When a driverless truck docks to charge, two small contacts on its front carry data from the charger. Design that contact.
- A sprung Ø10 pin of the station lands on it, up to 20 mm off centre sideways and 5 mm up or down, several times a day.
- Two such contacts sit side by side, 78 mm between centres, midway between two live plates whose edges are 27 mm above and below the centre line. Keep at least 12 mm of insulation to every other contact.
- They lie in an insulating sheet 18 mm thick. The contact's face must stay 1 mm below the sheet's, and at least 5 mm of sheet must remain behind it.
- Nothing may stand proud on the contact face. The lead is connected from behind.
- Signal currents only; dry hall, some dust. 240 a year.

The landing error sets the face. A Ø10 pin that strays 20 mm sideways and 5 mm in height needs at least 50 x 20 mm; 62 x 22 mm covers that with a little over. It leaves 16 mm to the other pilot and 16 mm to the live plates.

The sheet sets the thickness: 18 − 5 − 1 = 12 mm. That is enough for a blind M5 thread from behind, 8.2 mm deep, which both holds the plate and takes the lead. The drill stops about 1 mm short of the face, so the contact side stays whole.

Brass C360 conducts well, resists the hall's air and machines quickly from flat bar. It stays bare: paint or lacquer would insulate it, and plating, though it conducts, is one more process for a contact that a dry hall tarnishes only slowly. The corners have a 4.5 mm radius, so a common end mill can cut the matching pocket in the sheet.

The part in build123d (millimetres):

```python
"""Pilot plate. The origin is the middle of its back, where the thread opens; y is up, and z runs out to the contact face."""

from math import acos, sin, tan
from build123d import *

ADD = Mode.ADD
CUT = Mode.SUBTRACT
PITCH = {3: 0.5, 4: 0.7, 5: 0.8, 6: 1, 8: 1.25, 10: 1.5, 12: 1.75, 20: 2.5}
CONTACT_T = 12
PILOT_PLATE = (62, 22)


def chain(corners, closed):
    """Edges through corners (u, v) or (u, v, radius)."""
    points, runs = [Vector(c[0], c[1]) for c in corners], []
    for k, (p, c) in enumerate(zip(points, corners)):
        if len(c) < 3 or not c[2]:
            runs.append([p])
            continue
        a, b = (points[k - 1] - p).normalized(), (points[(k + 1) % len(points)] - p).normalized()
        half = acos(a.dot(b)) / 2
        runs.append([p + a * (c[2] / tan(half)), p + (a + b).normalized() * (c[2] / sin(half) - c[2]), p + b * (c[2] / tan(half))])
    edges = []
    for run, after in zip(runs, runs[1:] + runs[:1] * closed):
        if len(run) == 3:
            edges.append(Edge.make_three_point_arc(*run))
        if (after[0] - run[-1]).length > 1e-6:
            edges.append(Edge.make_line(run[-1], after[0]))
    return Wire(edges)


def upward(wire):
    face = Face(wire)
    return face if face.normal_at().Z > 0 else -face


def outline(*corners):
    return upward(chain(corners, True))


def rect(u0, u1, v0, v1, r=0):
    return outline((u0, v0, r), (u1, v0, r), (u1, v1, r), (u0, v1, r))


def centred(width, height, r=0, at=(0, 0)):
    return rect(at[0] - width / 2, at[0] + width / 2, at[1] - height / 2, at[1] + height / 2, r)


def plane(axis, at):
    """Sketch planes: (y, z) across x, (x, z) across y, (x, y) across z."""
    return {"x": Plane.YZ.offset(at), "y": Plane.XZ.offset(-at), "z": Plane.XY.offset(at)}[axis]


def pad(sketch, axis, start, end, mode=ADD):
    """Extrudes sketches along an axis, or along the normal of a plane, from start to end."""
    base = plane(axis, start) if isinstance(axis, str) else axis.offset(start)
    faces = [base * f for s in (sketch if isinstance(sketch, list) else [sketch]) for f in s.faces()]
    extrude(faces, amount=abs(end - start), dir=base.z_dir * (-1 if axis == "y" else 1) * (1 if end > start else -1), mode=mode)


def spin(profile, mode=ADD, place=Location()):
    """Revolves a profile (radius, z) about the z axis of a place."""
    frame = Plane(place)
    revolve(place * (Plane.XZ * outline(*profile)), Axis(frame.origin, frame.z_dir), mode=mode)


def toward(point, way, across=None):
    return Location(Plane(point, x_dir=across, z_dir=way))


def blind_thread(d, depth, place):
    """A tapped hole down the -z of a place, with its pilot and the drill's point."""
    core, end = (d - PITCH[d]) / 2, depth + 2 * PITCH[d]
    spin([(0, 0), (d / 2, 0), (d / 2, -depth), (core, -depth), (core, -end), (0, -end - 0.6 * core)], CUT, place)


DOWN = (0, 0, -1)
size = PILOT_PLATE
screws = (0,)
terminal = False

with BuildPart() as plate:
    pad(centred(*size, 4.5), "z", 0, CONTACT_T)
    for u in screws:
        blind_thread(5, 8.2, toward((u, 0, 0), DOWN))
    if terminal:
        blind_thread(6, 7.5, toward((0, 0, 0), DOWN))

result = plate.part
```
